- Base plate inside a model house. It squares the four walls while they are joined, and keeps them apart afterwards.
- Datum: centre of the plate at ground level, X across, Y along.
- Wall backs stand at X ±38 and Y ±63 mm.
- Each wall has a lug at mid-length, 4 mm wide, projecting 1.5 mm, from 0.35 to 1.25 mm above the ground.
- Each wall also has two ledges, with undersides 1.6 mm above the ground, that must rest on the plate.
- The long walls have reliefs 5 mm wide and 0.5 mm deep at (38, 20) and (-38, -20), where a rough spot on the plate's edge does no harm.
- Walls must stop within 0.1 mm of their place.
- A lamp 14 mm across passes up through the middle.
- A hand squeezes the long walls together with 20 N.
- Indoors; 10,000 a year.

The plate works as a gauge, so its outline matters most. At 75.9 x 125.9 mm it leaves 0.05 mm to each wall, enough for a film of cement. A notch 4.1 mm wide in the middle of each edge takes the lug with 0.05 mm a side.

It is injection moulded in HIPS, which solvent cement welds to walls of the same plastic. The ledges fix its thickness at 1.6 mm. As a strut it hardly notices 20 N, but a thin plate can warp. Two ribs, 0.9 mm wide and 1.5 mm high, run 110 mm along the top and add about a quarter to its lengthwise stiffness. The underside stays flat.

The lamp hole is 16 mm, narrowing to 15.9 mm with 1 degree of draft. The gate goes on a long edge opposite a relief, so its stub can't push the wall out.

The model, in CadQuery:

```python
"""Floor."""

import math

import cadquery as cq

width, length = 80, 130
wall, floor_thick = 2, 1.6
draft = 1
rib_width, rib_height, rib_root = 0.9, 1.5, 0.25
snug, lug = 0.05, 4  # the floor's edge stops each wall within a film of cement, and its notch takes the wall's lug
floor, notch = (width - 2 * (wall + snug), length - 2 * (wall + snug)), lug + 2 * snug
lamp_hole = 16  # for a lamp that the owner may add

# The panel and its ribs, drawn with the ribs upward and then turned over
body = cq.Workplane("XY").rect(*floor).extrude(floor_thick, taper=draft)
ribs = (
    cq.Workplane("XY", origin=(0, 0, floor_thick))
    .pushPoints([(-width / 4, 0), (width / 4, 0)])
    .rect(rib_width, length - 10 * wall)
    .extrude(rib_height, taper=draft)
)
body = body.union(ribs)

# The edges where the free-standing ribs meet the back of the panel
body = body.edges(
    cq.selectors.BoxSelector(
        (-width / 3, -length / 2 + 4 * wall, floor_thick - 0.1),
        (width / 3, length / 2 - 4 * wall, floor_thick + 0.1),
    )
).fillet(rib_root)
body = body.rotate((0, 0, 0), (1, 0, 0), 180)

# The notches and the lamp hole are widest at the back of the panel
back_notch = notch + 2 * floor_thick * math.tan(math.radians(draft))
notches = (
    cq.Workplane("XY", origin=(0, 0, -floor_thick))
    .pushPoints([(-floor[0] / 2, 0), (floor[0] / 2, 0), (0, -floor[1] / 2), (0, floor[1] / 2)])
    .rect(back_notch, back_notch)
    .extrude(floor_thick, taper=draft)
)
lamp = (
    cq.Workplane("XY", origin=(0, 0, -floor_thick))
    .circle(lamp_hole / 2)
    .extrude(floor_thick, taper=draft)
)

result = body.cut(notches).cut(lamp)
```
